- A soft silicone gripper of about 30 g hangs from one thread. This part spreads the thread's pull so that it doesn't cut the rubber.
- It lies on the floor of a round seat in the gripper's crown, 9 mm across and 1 mm deep. Datum: centre of that floor.
- In the middle of the floor is a recess, 3.2 mm across and 0.6 mm deep, for the thread's lower run.
- The thread is 0.5 mm thick and tied in a loop. Its two legs rise 1.1 mm either side of the centre.
- Liquid silicone is poured over everything and cures there; it has to get into and round this part.
- Pull: 4.5 N, straight up.
- Quantity: 50 a year. Indoor use.

Liquid silicone soaks into cloth and locks in the weave, where a smooth plastic disc would rely on surface bond alone. So I use polyester cloth, 0.5 mm thick, cut on the laser, which also melts the edge so that it doesn't fray. The two holes are cut first, while the disc is still held in the sheet.

The disc is 8.5 mm across, which leaves 0.25 mm all round in the seat for silicone. Its area less the holes is 53 mm², so 4.5 N comes to 0.085 MPa.

The holes are 1.5 mm, at 3 mm centres. That leaves a strip of 1.5 mm between them, and the thread's lower run pulls up against it. The legs pass just outside the strip, and the rest of each hole lets silicone through. Outside each hole 2 mm of cloth remains.

The part in FreeCAD (millimetres):

```python
"""Anchor patch. Polyester cloth that spreads the string's pull over the crown"""

import FreeCAD as App
import Part
from FreeCAD import Vector

PATCH_D = 8.5
PATCH_T = 0.5
EYE_D = 1.5                     # the patch's two holes
EYE_PITCH = 3

patch = Part.makeCylinder(PATCH_D / 2, PATCH_T)
for y in (-EYE_PITCH / 2, EYE_PITCH / 2):
    patch = patch.cut(Part.makeCylinder(EYE_D / 2, PATCH_T, Vector(0, y, 0)))

result = patch
Part.show(result)
```
